- 30 a year, for a food conveyor washed daily at 80 °C.
- Job: fill the space inside the belt's loop just behind its drive sprockets, so that no finger gets in with the belt, and strip off any strand that clings to the teeth.
- Datum: sprocket shaft axis; x toward the tail, z up. Tooth tips are at radius 31.
- The belt runs in above the bar and out below it. Sheet covers lie at z 33 and z -33.
- ISO 13857: an opening up to 8 mm high must be 20 mm or more from the teeth.
- Side plates: inner faces 760 apart, 5.5 mm holes at x 76, z ±13.
- Six belt shoes hook over the upper rear edge, reaching 10 mm across the top. Each takes an M5 screw 11 below that edge, at 64, 192 and 320 mm either side of the middle.
- A jammed belt may pull on it along x with 400 N, spread out.

Two 8 mm openings between covers 66 mm apart leave a bar 50 mm high. Bright flat bar of 50 x 10 in stainless 304 comes in that section, so the work is sawing to 760 mm, drilling and tapping.

Centred on the side plates' holes, its front face stands 40 mm from the teeth, double the distance required. The 10 mm thickness matches the shoes' reach and takes two M5 threads in each end, 26 mm apart, which also stop the bar from turning.

For the jam I treat it as simply supported: 400 x 760 / 8 = 38,000 N mm. Through a shoe's screw hole the section modulus is 750 mm³, so the stress is about 50 N/mm², low for 304.

The six shoe holes are tapped right through, so none of them is a blind hole that holds dirt.

CAD program (CadQuery, mm):

```python
"""Nip bar. Fills the belt's loop behind the sprockets, and strips a strand that clings to their teeth.
The origin is in the middle of the bar, 76 behind the sprocket shaft's axis and level with it."""

import math
import cadquery as cq

PLATE = 5
EDGE = 0.5  # chamfer at the mouths of the end holes
THREAD = {4: (7, 2.8, 3.2, 4.5, 0.7), 5: (8, 3.5, 4.7, 5.5, 0.8), 6: (10, 4, 5.2, 6.6, 1), 8: (13, 5.3, 6.8, 9, 1.25), 10: (16, 6.4, 8.4, 11, 1.5), 14: (21, 8.8, 12.8, 15, 2)}
SIDE_Y = 385
INNER_Y = SIDE_Y - PLATE
SPACE = 64
SPACES = [k * SPACE for k in range(-5, 6)]
ODD_SPACES = SPACES[::2]
CROSS_BAR_PITCH = 26
CROSS_BAR_TAP = 15
NIP_BAR_T, NIP_BAR_H = 10, 50
BELT_SHOE_BOLT = 11


def tap_drill(d):
    return math.ceil(10 * (d - THREAD[d][4]) - 0.01) / 10


def drilled_depth(d, depth):
    return depth + 4 * THREAD[d][4]


def tapped_bar(t, height, half, d, count=2):
    """A flat bar on edge along y, with so many tapped holes in each end."""
    bar = cq.Workplane("XY").box(t, 2 * half, height)
    for end in ("<Y", ">Y"):
        bar = (
            bar.faces(end)
            .workplane(origin=(0, 0, 0))
            .rarray(1, CROSS_BAR_PITCH, 1, count)
            .cboreHole(tap_drill(d), d, CROSS_BAR_TAP, drilled_depth(d, CROSS_BAR_TAP))
        )
    return bar.faces("<Y or >Y").edges("%CIRCLE").chamfer(EDGE)


bar = tapped_bar(NIP_BAR_T, NIP_BAR_H, INNER_Y, 5)
height = NIP_BAR_H

result = (
    bar.faces(">X")
    .workplane(origin=(0, 0, height / 2 - BELT_SHOE_BOLT))
    .pushPoints([(y, 0) for y in ODD_SPACES])
    .hole(5)
)
```
